Lower handle of one-hand snips: it holds one blade and carries the pivot. 200,000 a year, used damp.

Datum: pivot centre on the blades' meeting plane; x rearward, y to the fingers, z towards its own blade.

- Own blade: 1.8 mm thick, bore 8.4, tang with a 3 mm hole at (15.2, 11.5).
- Other blade: 1.8 mm, bore 8.4, turns here. Beyond it, the upper handle's 8.4 mm recess ends at z = −3.3.
- Screw for plastics, 4.2 × 13: head seat z = −5, tip z = 8.
- Spring: 9 mm outside, 0.63 mm wire, axis x = 40.5, end at y = 4.6. Inside it, the upper handle's stop reaches y = −0.2; closing ends on it, 0.5° past the locked position.
- Lock: catches hook behind y = 4.7 at x = 24.5 to 28.5, and slide back 3.5 mm to release. Its plates run at z = ±5.1. A bridge joins them in front of this handle's rail; locked, it lies at x = 26 to 29.7 and reaches y = 1.95.
- Opening: ends at 25°, where each handle's lug, 8.5 to 10.7 mm from the pivot, meets the other's stop.
- A soft grip covers the finger side.

Loads: 150 N at x = 61.5, 640 N at the pivot.

Everything meets in this piece, so I mould it in one shot round the finished blade, in PA6 with 30% glass. Plastic fills the tang's hole and keys it. The parting stands 0.15 mm behind the blade's face, so the cheek doesn't rub on the other blade.

The hub is 8.3 mm across, for 0.1 mm play, and 2.9 mm long. That leaves 0.4 mm before the recess floor, so the screw can draw the blades together. 640 N over 8.3 × 1.65 mm is 47 MPa. The screw's tip passes the 6.5 mm handle face, so a boss carries the plastic to 10 mm round a 3.4 mm pilot hole.

The spring sits on a hollow stud. Its 7.84 mm collar grips the 7.74 mm coil, and it tapers to 5.7 mm to clear the other coils. Its tip meets the upper stop.

The lock's rail is 10 mm thick, to pass between the plates, and ends at x = 27.8, 0.2 mm clear of the released catches. Under the grip, a necked core with three holes holds the soft layer.

The model, in CadQuery:

```python
"""Lower handle."""

from math import acos, atan2, cos, degrees, hypot, radians, sin, tan

import cadquery as cq

BLADE_T = 1.8
TIP_X, ROOT_X = -54, -3
EDGE_TIP, EDGE_ANGLE = (TIP_X, 0.45), 5.8  # shut, the edges have passed each other at the tip
BACK = [(TIP_X, -0.35), (-30, -3.7), (ROOT_X, -5.5)]
BEVEL_ANGLE, BEVEL_L, RUN_OUT = 60, 42, (ROOT_X, 6.9)
EYE_D, BORE_D, BORE_CHAMFER, KEY_AT, KEY_D = 13, 8.4, 0.15, (15.2, 11.5), 3
TANG, TANG_R = [(4, -4.6), (9.5, -0.6), (15, 0.7), (19.5, 6), (19.5, 16), (11, 16)], 1
NOTCH_X, NOTCH_Y, NOTCH_D = 7, 6.4, 4.6  # half-round, at the tang's root
HALF = 6.5  # half its thickness
DRAFT = 1
PARTING = 0.15  # the plastic stands back from the blade's face
CHEEK_R, ARM_ANGLE = 7.4, 42.5
BAR_Y, BAR_ANGLE = 7.2, 0.9
POCKET, POCKET_TOP = [(0.8, 7.7, 0.6), (3.1, 7.7, 0.6), (3.7, 9.2, 0.6)], 2.5  # cores out the arm


def polar(r, angle, start=(0, 0)):
    return start[0] + r * cos(radians(angle)), start[1] + r * sin(radians(angle))


def on_arm(along, r):
    """An arc that touches the slanted front edge."""
    return *polar(CHEEK_R - r, ARM_ANGLE + 90, polar(along, ARM_ANGLE)), r


def on_bar(along, r):
    """An arc that touches the bar's inner edge."""
    return *polar(BAR_Y + r, BAR_ANGLE + 90, polar(along, BAR_ANGLE)), r


def inset(arc, by):
    return arc[0], arc[1], arc[2] - by


CHEEK = (0, 0, CHEEK_R), (0, 0, 6.2)
ARMPIT = on_bar(22.5, -10), (22.5, -2.4, -11.4)
CHIN = on_arm(15, 2), (8.5, 13.3, 1.3)
NOSE = on_bar(10.6, 5), (10.5, 12.4, 3.4)
HEEL = on_bar(103, 2.8), (93, 11.3, 0.8)
TAIL = (104.8, 12.1, 1.2), (93.8, 11.6, 0.4)
PALM = (61.5, -77.7, 100), (61.5, -83.5, 100)
THROAT = (31.5, 47.2, -28), (31.5, 42.5, -28)
SHOULDER = on_arm(24.9, 3.5), (15.5, 16.3, 2.5)
SEAM, GRIP_ANGLE, GRIP_NOSE_R = [(5.7, 10.8), (60, 12.2), (110, 12.5)], 40.5, 2.2
LAYER, CROWN, CORE_HALF, NECK_HALF = 2.5, 3.2, 3.5, 1.6
CORE = [((8.5, 12, 2.2), (8.7, 12, 1.9)), ((96, 12.2, 1.5), (93.5, 11.7, 0.8)),
        (inset(PALM[0], LAYER), (61.5, -80, 97.5)), (inset(THROAT[0], LAYER), (31.5, 45.5, -30.5)),
        ((15.5, 18.5, 2), (15.3, 17, 2))]
NECK = [(22.5, 12, 2), (99, 12.5, 2), inset(PALM[0], LAYER + CROWN), inset(THROAT[0], LAYER + CROWN)]
KEYS_AT, KEYS_PITCH, KEYS_COUNT, KEYS_D = (62, 14.1), 11, 3, 2.5
LAND_HALF, WEB_HALF, LAND_ROOT = 5, 1.6, 9.5
OPENING, STOP_ANGLE, STOP_R = 25, 37, 9.1
LUG_R, LUG_ROOT_R, LUG_ANGLE, LUG_HEEL = 10.7, 8.5, 22, (-4, -5.9)
LAND_R, LAND_END, APRON_R, APRON_END = 13.3, (15.3, 1.7), 14.6, (16.1, -0.4)
GROOVE_X, SEAT_Y, SEAT_END = 20.5, 4.6, 45.7
LOWER_SEAT_X = 33
HOOK_Y = 4.7
SHORT_RAIL_Y, SHORT_RAIL_END, RAMP_L = 1.4, 27.8, 3
LEAD_L, LEAD_H = 0.7, 0.4  # lead-in for the short catch
SQUEEZE = 0.5  # degrees past the locked pose at which the studs meet; this lifts the spring's load off the catches
STUD_TIP_D, COLLAR_H, COLLAR_TIGHT = 5.7, 1, 0.1  # the spring's end coil is a push fit on the stud's collar
STUD_BORE_D, STUD_BORE_DEPTH = 4.1, 10  # cores out stud and seat
PILOT_D = 3.4
PILOT_DEPTH = 11.7
HUB_D, HUB_H, HUB_CHAMFER = BORE_D - 0.1, 2.9, 0.3
BOSS_D, BOSS_H, BOSS_R = 11.5, 3.5, 1.5
BRIDGE_END = 29.7
SPRING_X, SPRING_D = 40.5, 9  # the end coils are as wide as the rest
WIRE_D = 0.63
BEVEL = [RUN_OUT, *(polar(along, EDGE_ANGLE, EDGE_TIP) for along in (BEVEL_L, -5))]
SHORT_RAIL = [(APRON_END[0], SHORT_RAIL_Y), (SHORT_RAIL_END - RAMP_L, SHORT_RAIL_Y),
              (SHORT_RAIL_END, HOOK_Y - LEAD_H), (SHORT_RAIL_END - LEAD_L, HOOK_Y)]
STUD_Y = (SPRING_X + STUD_TIP_D / 2) * tan(radians(SQUEEZE / 2))
STUD_TIP = (SPRING_X, STUD_Y, PARTING)


def outline(arcs):
    """The wire of arcs that are joined anticlockwise by their common tangents."""
    lines = []
    for (x0, y0, r0), (x1, y1, r1) in zip(arcs, arcs[1:] + arcs[:1]):
        out = degrees(atan2(y1 - y0, x1 - x0) - acos((r0 - r1) / hypot(x1 - x0, y1 - y0)))
        lines.append((polar(r0, out, (x0, y0)), polar(r1, out, (x1, y1))))
    plan = cq.Workplane().moveTo(*lines[0][0])
    for (_, end), (start, _) in zip(lines, lines[1:] + lines[:1]):
        plan = plan.lineTo(*end).tangentArcPoint(start, relative=False)
    return plan.close().val()


def pillow(arcs, top):
    """One side of a moulding: it leaves the parting with draft and rounds over into its flat face at top."""
    sections = []
    for turn in map(radians, range(0, 91, 15)):
        share = 0.9 * (1 - cos(turn)) + 0.1 * sin(turn)
        section = outline([[a + (b - a) * share for a, b in zip(rim, flat)] for rim, flat in arcs])
        sections.append(section.moved(cq.Location((0, 0, PARTING + (top - PARTING) * sin(turn)))))
    return cq.Workplane(obj=cq.Solid.makeLoft(sections))


def drafted(wire, z, height, draft):
    """Extrudes a wire from z, up or down, with draft; where it widens or goes down, its corners stay sharp."""
    if height > 0 and draft > 0:
        part = cq.Workplane(obj=wire).toPending().extrude(height, taper=draft)
    else:
        end = wire.offset2D(-abs(height) * tan(radians(draft)), "intersection")[0]
        part = cq.Workplane(obj=cq.Solid.makeLoft([wire, end.moved(cq.Location((0, 0, height)))]))
    return part.translate((0, 0, z))


def raise_to(wire, *tops, draft=DRAFT):
    """Extrudes a wire from the parting to each of the heights, with draft."""
    part = drafted(wire, PARTING, tops[0] - PARTING, draft)
    for top in tops[1:]:
        part = part.union(drafted(wire, PARTING, top - PARTING, draft))
    return part


def blade_outline():
    tang = (
        cq.Workplane()
        .moveTo(NOTCH_X, NOTCH_Y + NOTCH_D)
        .threePointArc((NOTCH_X + NOTCH_D / 2, NOTCH_Y + NOTCH_D / 2), (NOTCH_X, NOTCH_Y))
        .lineTo(0, NOTCH_Y)
    )
    for point in TANG:
        tang = tang.lineTo(*point)
    blank = (
        cq.Workplane()
        .moveTo(*BACK[0])
        .threePointArc(BACK[1], BACK[2])
        .lineTo(*polar(-TIP_X, EDGE_ANGLE, EDGE_TIP))
        .lineTo(*EDGE_TIP)
        .close()
        .extrude(-BLADE_T)
        .union(cq.Workplane().circle(EYE_D / 2).extrude(-BLADE_T))
        .union(tang.close().extrude(-BLADE_T))
        .faces(">Z")
    )
    wire = blank.val().outerWire()
    corners = [v for v in wire.Vertices()
               if v.X > -EYE_D and hypot(v.X - NOTCH_X, v.Y - NOTCH_Y) > 0.01]
    return wire.fillet2D(TANG_R, corners)


def make_blade():
    # Drawn flat, as the screw presses the pair together; with their set they touch at edge and eye only
    blade = (
        cq.Workplane(obj=blade_outline())
        .toPending()
        .extrude(BLADE_T)
        .pushPoints([(0, 0)])
        .circle(BORE_D / 2)
        .cutBlind(BLADE_T)
        .pushPoints([KEY_AT])
        .circle(KEY_D / 2)
        .cutBlind(BLADE_T)
        .edges(cq.selectors.NearestToPointSelector((0, 0, 0)))
        .chamfer(BORE_CHAMFER)
    )
    bevel = cq.Wire.makePolygon([*BEVEL[::-1], (BEVEL[-1][0], EYE_D)], close=True)
    return blade.cut(drafted(bevel, 0, BLADE_T, BEVEL_ANGLE - 90))


def handle_body():
    """The outer form of handle and grip together: the cheek on one side, a round nose on the other."""
    bar = [HEEL, TAIL, PALM, THROAT, SHOULDER]
    return pillow([*bar, CHEEK, ARMPIT], HALF).union(pillow([*bar, CHIN, NOSE], -HALF))


def grip_zone():
    """All that lies beyond the seam between hard and soft."""
    zone = (
        cq.Workplane()
        .moveTo(*SEAM[0])
        .threePointArc(SEAM[1], SEAM[2])
        .lineTo(SEAM[2][0], SEAM[2][1] + 20)
        .lineTo(*polar(30, GRIP_ANGLE, SEAM[0]))
        .close()
    )
    wire = zone.val().fillet2D(GRIP_NOSE_R, zone.vertices("<X").vals())
    return raise_to(wire, HALF + 1, -HALF - 1, draft=-DRAFT)


def grip_core():
    # A necked and pierced rib that keys the grip
    core = pillow(CORE, CORE_HALF).union(pillow(CORE, -CORE_HALF))
    for side in (1, -1):
        core = core.cut(drafted(outline(NECK), side * NECK_HALF, side * HALF, -3 * DRAFT))
    keys = (
        cq.Workplane(origin=(*KEYS_AT, -HALF))
        .rarray(KEYS_PITCH, 1, KEYS_COUNT, 1)
        .circle(KEYS_D / 2)
        .extrude(2 * HALF)
    )
    return core.cut(keys)


def rail_plan():
    """Opening stop and lock rail with its groove."""
    stop = polar(STOP_R, STOP_ANGLE)
    plan = cq.Workplane().moveTo(*stop).radiusArc(LAND_END, -LAND_R)
    for point in [*SHORT_RAIL, (GROOVE_X, HOOK_Y), (GROOVE_X, LAND_ROOT), (stop[0] * LAND_ROOT / stop[1], LAND_ROOT)]:
        plan = plan.lineTo(*point)
    return plan.close().val()


def apron():
    """The step beside the cheek, with the lug that meets the other handle's stop."""
    face = -STOP_ANGLE - OPENING
    return (
        cq.Workplane()
        .moveTo(*polar(LUG_R, face - LUG_ANGLE))
        .threePointArc(polar(LUG_R, face - LUG_ANGLE / 2), polar(LUG_R, face))
        .lineTo(*polar(LUG_ROOT_R, face))
        .radiusArc(APRON_END, APRON_R)
        .lineTo(APRON_END[0], LAND_ROOT - 1)
        .lineTo(*LUG_HEEL)
        .close()
        .val()
    )


def stud_bore():
    tip_r = STUD_BORE_D / 2 - STUD_BORE_DEPTH * tan(radians(DRAFT))
    return cq.Workplane(
        obj=cq.Solid.makeCone(STUD_BORE_D / 2, tip_r, STUD_BORE_DEPTH, cq.Vector(*STUD_TIP), cq.Vector(0, 1, 0))
    )


def pilot_hole():
    tip_r = PILOT_D / 2 - PILOT_DEPTH * tan(radians(0.6 * DRAFT))
    return cq.Workplane(
        obj=cq.Solid.makeCone(PILOT_D / 2, tip_r, PILOT_DEPTH, cq.Vector(0, 0, -HUB_H), cq.Vector(0, 0, 1))
    )


def lower_land():
    """All that stands inside the bar."""
    seat = cq.Wire.makePolygon(
        [(LOWER_SEAT_X, SEAT_Y), (SEAT_END, SEAT_Y), (SEAT_END, LAND_ROOT), (LOWER_SEAT_X, LAND_ROOT)], close=True)
    web = cq.Wire.makePolygon(  # floor of the groove behind the rail
        [(GROOVE_X - 1, HOOK_Y - 1), (SHORT_RAIL_END - RAMP_L, HOOK_Y - 1), (BRIDGE_END, SEAT_Y),
         (SPRING_X, SEAT_Y), (SPRING_X, LAND_ROOT), (GROOVE_X - 1, LAND_ROOT)], close=True)
    collar, height = (SPRING_D + COLLAR_TIGHT) / 2 - WIRE_D, SEAT_Y - STUD_Y
    stud = (  # spring stud
        cq.Workplane(origin=STUD_TIP)
        .polyline([(0, 0), (STUD_TIP_D / 2, 0), (collar, height - COLLAR_H), (collar, height + 0.5), (0, height + 0.5)])
        .close()
        .revolve(360, (0, 0, 0), (0, 1, 0))
    )
    return (
        raise_to(rail_plan(), LAND_HALF, -LAND_HALF)
        .union(raise_to(seat, LAND_HALF, -LAND_HALF))
        .union(raise_to(web, WEB_HALF, -WEB_HALF))
        .union(raise_to(apron(), LAND_HALF))
        .union(stud)
    )


def handle(its_land):
    """What the two handles share."""
    return (
        handle_body()
        .cut(grip_zone())
        .union(grip_core())
        .union(its_land)
        .cut(raise_to(outline(POCKET), POCKET_TOP, draft=3 * DRAFT))
        .cut(stud_bore())
    )


def lower_form():
    plug = cq.Workplane().circle(BORE_D / 2 + BORE_CHAMFER).extrude(BLADE_T)  # fills its own blade's bore
    hub = (  # hub on which the other blade turns
        cq.Workplane()
        .circle(HUB_D / 2)
        .extrude(-HUB_H)
        .faces("<Z")
        .edges()
        .chamfer(HUB_CHAMFER)
    )
    boss = (  # boss over the screw's tip
        cq.Workplane(origin=(0, 0, HALF))
        .circle(BOSS_D / 2)
        .extrude(BOSS_H, taper=30)
        .faces(">Z")
        .edges()
        .fillet(BOSS_R)
    )
    return handle(lower_land()).union(plug).union(hub).union(boss).cut(pilot_hole())


result = lower_form().cut(make_blade())
```
